Tooling plates with a 120 mm bore must be centred on an indexing table whose middle stands still. The piece that centres them turns with the table, and also seals it against the fixed neck.

Heights are from the top of the cover ring it sits on:
- cover ring: bore 110 mm, 11.9 mm deep down to the table's floor; no screws or glue are wanted there
- O-ring 104 × 2 to seal against that floor
- inside, a bearing 100 mm across stands on the floor
- lip seal 90 × 110 × 8, running on the fixed 90 mm neck
- a fixed 100 mm flange overhead, its underside at 18.1 mm

Tooling plates are dropped on by hand, 25 mm thick. Dust and oil splashes. 400 a year.

One turned ring of C45 does the centring, the sealing and its own fixing. Its 120 mm centring diameter and its spigot are ground in one holding, so the plate runs true to the cover ring.

The spigot is 110.06 mm in a 110 mm bore. That 0.06 mm of press holds the ring down on its O-ring without screws. At the spigot's end a step leaves a space 1.55 mm high and 2.65 mm wide, which squeezes the 2 mm cord by 22%. The spigot stops 0.3 mm short of the floor, so the ring seats on its shoulder.

The 102 mm bore clears the bearing by 1 mm all round. Above it an 8 mm deep seat takes the lip seal.

The ring stands 12 mm high, 6.1 mm below the fixed flange, and has a 1 mm chamfer to lead the plates on. It is blackened.

The model, in build123d:

```python
"""Centring ring."""

from math import hypot
from build123d import *

NECK_SEAL = (90, 110, 8)
GROOVE_W = 2.65
GROOVE_DEPTH = 1.55
RECESS = 12
COVER_BORE = 110
RING_D, RING_H = 120, 12
RING_BORE, RING_SPIGOT, COVER_T = 102, 11.6, RECESS - 0.1  # the tooling plate bears on the table, clear of the cover ring
RING_SEAT = COVER_BORE + 0.06  # H6/p6: the press fit alone holds the centring ring down on its O-ring


def chamfered(points):
    """The corners (r, z) of a turned outline; a third number is the chamfer at that corner."""
    out = []
    for before, (r, z, *size), after in zip(points[-1:] + points, points, points[1:] + points[:1]):
        for u, v, *_ in (before, after) if size else ():
            share = size[0] / hypot(u - r, v - z)
            out.append((r + (u - r) * share, z + (v - z) * share))
        out += [] if size else [(r, z)]
    return out


def section(points):
    return Face(Wire.make_polygon([(r, 0, z) for r, z in chamfered(points)]))


RING_OUTLINE = [(RING_BORE / 2, -RING_SPIGOT, 0.3), (COVER_BORE / 2 - GROOVE_W, -RING_SPIGOT, 0.3), (COVER_BORE / 2 - GROOVE_W, GROOVE_DEPTH - COVER_T),
                (RING_SEAT / 2, GROOVE_DEPTH - COVER_T, 0.3), (RING_SEAT / 2, 0), (RING_D / 2, 0), (RING_D / 2, RING_H, 1),
                (NECK_SEAL[1] / 2, RING_H, 0.5), (NECK_SEAL[1] / 2, RING_H - NECK_SEAL[2]), (RING_BORE / 2, RING_H - NECK_SEAL[2])]
outline = RING_OUTLINE

with BuildPart() as piece:
    revolve(section(outline), Axis.Z)

result = piece.part
```
